Design the sliding track of a door stay. The cabinet door carries one near its top edge and one near its bottom edge. A pivoted arm ends in a brass bush that slides along the track, pinched for friction, and the track's end stops the door.

- The bush is 7.8 mm in diameter, with a 16 mm head on one side of the track, and a friction washer and a wave washer of 16 mm on the other.
- Its centre moves in a straight line 11.8 mm behind the door's inner face. It is 385 mm from the hinge axis with the door shut, and 220 mm at 108°, where the door must stop.
- There the arm pulls with 240 N, at 22° to the track.
- The part is welded to the inner face of a 1.2 mm steel door.
- Room: 22 mm behind that face, and 2 to 15 mm from the door's end edge.
- Quantity: 1,000 a year. Indoor use, a few openings a year.

Guide, friction face and door stop are all one slotted angle of 1.5 mm DC01. It is laser cut, bent once, welded to the door by its 10 mm foot and coated with it.

The slot is cut 8.2 mm wide, which gives the 7.8 mm bush 0.4 mm of play. With 0.08 mm of paint on each side 0.24 mm remain, and the bush still slides. It is 177 mm long. Its end towards the hinge lies where the bush arrives at 108°. At the other end 4 mm stay free, so the shut door rests on its gasket and not on the stay.

The leg runs 9 mm past the slot's centre line. The 16 mm washers reach 8 mm, so they never overhang its edge and the friction stays even. The leg ends 20.8 mm behind the door's face, inside the 22 mm allowed.

At the stop the bush presses on the slot's end with at most 240 / (7.8 × 1.5) = 21 MPa. Beyond it 9 mm of sheet remain, so the end will not tear out.

The model, in FreeCAD:

```python
"""Stay rail."""

import math
import FreeCAD as App
import Part
from FreeCAD import Vector

PLAY = 0.2
DEPTH = 300
BEND_R = 1.5
BRACKET_T = 1.5
DOOR_T = 1.2
HINGE_X = 392
HINGE_DEPTH = 288
DOOR_SWING = 108
ARM_X = 282
ARM_DEPTH = 287
ARM_L = 275
ANGLE_FOOT = 10
ANGLE_RIM = 9
ARM_BUSH = 8


def turned(x, y, degrees):
    c, s = math.cos(math.radians(degrees)), math.sin(math.radians(degrees))
    return x * c - y * s, x * s + y * c


ARM_OPEN = turned(ARM_X - HINGE_X, ARM_DEPTH - HINGE_DEPTH, DOOR_SWING)  # the arm's pivot, from the hinge of the open door
ARM_SLANT = math.degrees(math.asin((ARM_DEPTH - HINGE_DEPTH - ARM_OPEN[1]) / ARM_L))
ARM_SLOT = (ARM_X - ARM_L - ARM_BUSH, HINGE_X + ARM_OPEN[0] - turned(ARM_L, 0, ARM_SLANT)[0] + (ARM_BUSH - PLAY) / 2)


def stay_angle(half, reach):
    """An angle whose foot is welded on at y = reach."""
    outer = BEND_R + BRACKET_T
    y, z = reach + outer, -outer  # the bend's axis
    s = math.sqrt(0.5)

    def at(py, pz):
        return Vector(-half, py, pz)

    section = Part.Wire([
        Part.makeLine(at(ANGLE_RIM, 0), at(y, 0)),
        Part.Arc(at(y, 0), at(y - outer * s, z + outer * s), at(reach, z)).toShape(),
        Part.makeLine(at(reach, z), at(reach, -ANGLE_FOOT)),
        Part.makeLine(at(reach, -ANGLE_FOOT), at(reach + BRACKET_T, -ANGLE_FOOT)),
        Part.makeLine(at(reach + BRACKET_T, -ANGLE_FOOT), at(reach + BRACKET_T, z)),
        Part.Arc(at(reach + BRACKET_T, z), at(y - BEND_R * s, z + BEND_R * s), at(y, -BRACKET_T)).toShape(),
        Part.makeLine(at(y, -BRACKET_T), at(ANGLE_RIM, -BRACKET_T)),
        Part.makeLine(at(ANGLE_RIM, -BRACKET_T), at(ANGLE_RIM, 0)),
    ])
    return Part.Face(section).extrude(Vector(2 * half, 0, 0))


def slot_overall(length, width):
    """A face with round ends, centred on the origin."""
    r = width / 2
    x = length / 2 - r
    return Part.Face(Part.Wire([
        Part.makeLine(Vector(-x, -r, 0), Vector(x, -r, 0)),
        Part.Arc(Vector(x, -r, 0), Vector(x + r, 0, 0), Vector(x, r, 0)).toShape(),
        Part.makeLine(Vector(x, r, 0), Vector(-x, r, 0)),
        Part.Arc(Vector(-x, r, 0), Vector(-x - r, 0, 0), Vector(-x, -r, 0)).toShape(),
    ]))


def make_stay_rail():
    """The end of its slot stops the open door. The origin is the middle of the slot; the door's inner face lies at y = -11.8."""
    slot = ARM_SLOT[1] - ARM_SLOT[0]
    part = stay_angle(slot / 2 + ANGLE_RIM, ARM_DEPTH - DEPTH + DOOR_T)
    return part.cut(slot_overall(slot, ARM_BUSH + PLAY).extrude(Vector(0, 0, -BRACKET_T)))


result = make_stay_rail()
Part.show(result)
```
